- Job: cover the rear part of a small vehicle's chassis side, round the driven wheel. One on each side, 20 a year.
- Datum: rear end of the chassis, top of the deck. Sizes run forward and down.
- Chassis wall: flat, with M5 threads 28 mm down at 72, 108, 158, 277, 446 and 505 mm, and 225 mm down at 35 and 410 mm. It ends 275 mm down in a rounded fold that should be hidden.
- Deck: 3 mm thick, overhangs the wall by 2 mm.
- Wheel: axle flange 64 mm across, 210 mm forward and 230 mm down, bolted to the wall. A brake lever sweeps 4 mm off the wall, the tyre runs 10 mm off it.
- Front neighbour: a panel whose slanted edge runs from 547.5 mm forward at the top to 435.5 mm at 280 mm down.
- Knocks, splashes, humid air.

Only 4 mm lie between wall and brake lever, so the cover is a flat sheet of 2 mm, which leaves 2 mm for the lever and ends flush with the deck's edge. 5052 is laser cut and powder coated black. Since it has no folds and no countersinks, the same plate fits both sides of the vehicle.

The top edge stays 1 mm under the deck. The lower edge goes down to 280 mm, 5 mm past the chassis, and hides the fold. The slanted front edge follows the neighbour with a gap of 1 mm. The wheel's opening is 68 mm, 2 mm clear all round the axle flange, with 16 mm of sheet left below it. The eight screw holes are 5.5 mm for M5, which takes up the scatter between folded chassis and flat panel. The rear corners are rounded, 2 mm above and 6 mm below.

The part in FreeCAD (millimetres):

```python
"""Black panel. x runs to the rear, and the chassis ends at x = 850; z points up from the top of the deck."""

import FreeCAD as App
import Part
from FreeCAD import Vector

Y = Vector(0, 1, 0)
CLEAR = {2: 2.4, 3: 3.4, 4: 4.5, 5: 5.5, 6: 6.6}
DECK_HEIGHT = 385
REAR = 850
PANEL = 2
PANEL_TOP, PANEL_BOTTOM = -4, -280
PANEL_SEAM, PANEL_SLANT = 303, 112
BLACK_SCREWS = [(x, -28) for x in (345, 404, 573, 692, 742, 778)] + [(440, -225), (815, -225)]
WHEEL_X = 640
WHEEL_D = 310
WHEEL_Z = WHEEL_D / 2 - DECK_HEIGHT
AXLE_FLANGE = 64


def holes(points, way, d, depth):
    return [Part.makeCylinder(d / 2, depth, p, way) for p in points]


def plate(corners, thickness):
    """A polygon in x and z, extruded along y; a third number rounds that corner."""
    points = [Vector(c[0], 0, c[1]) for c in corners]
    solid = Part.Face(Part.makePolygon(points + points[:1])).extrude(Y * thickness)
    for x, z, radius in [c for c in corners if len(c) > 2]:
        middle = Vector(x, thickness / 2, z)
        edges = [e for e in solid.Edges if e.CenterOfMass.distanceToPoint(middle) < 0.001]
        solid = solid.makeFillet(radius, edges)
    return solid


sheet = plate([(PANEL_SEAM + 0.5, PANEL_TOP), (REAR - 4, PANEL_TOP, 2), (REAR - 4, PANEL_BOTTOM, 6), (PANEL_SEAM + PANEL_SLANT + 0.5, PANEL_BOTTOM)], PANEL)
sheet = sheet.cut(holes([Vector(x, 0, z) for x, z in BLACK_SCREWS], Y, CLEAR[5], PANEL))
sheet = sheet.cut(holes([Vector(WHEEL_X, 0, WHEEL_Z)], Y, AXLE_FLANGE + 4, PANEL))

result = sheet
Part.show(result)
```
